Three clear panes close bays in a machine's base, and each is held near its four corners. Design the piece that holds one corner.

The frame is 50 mm square steel tube. The pane is 4 mm thick and lies inside the opening, its back 13 mm behind the tube's outer side. Its M5 screw comes from outside, 18 mm from the tube face that borders the opening, and is 10 mm long. The largest pane weighs 4 kg. Somebody will lean a knee on a corner, so allow 200 N on one screw. The piece stays on the frame when the pane comes off, and it is painted with the frame. We need 360 a year, fitted by hand at top and bottom edges alike.

This is a 36 mm square of 5 mm S235, laser-cut and welded by one edge to the tube. An M5 thread is made in its middle on the drill press.

Half of 36 mm puts the thread 18 mm from the tube face, where the pane's screw comes. Because the piece is square and its hole central, any edge can go to the tube and either face can look out, so the welder cannot turn it the wrong way.

At 200 N the root carries 200 x 18 = 3,600 N mm. A 36 x 5 section has 150 mm³, which gives 24 MPa. The 5 mm thickness also holds six threads of M5, so no nut is needed behind the pane; the screw has 6 mm left after the pane and just comes through.

The part in FreeCAD (millimetres):

```python
"""Pane tab."""

import FreeCAD as App
import Part
from FreeCAD import Vector

TAB = 36
TAB_T = 5

tab = Part.makeBox(TAB, TAB, TAB_T, Vector(-TAB / 2, -TAB / 2, 0))
hole = Part.makeCylinder(5 / 2, TAB_T + 2, Vector(0, 0, -1))

result = tab.cut(hole)
Part.show(result)
```
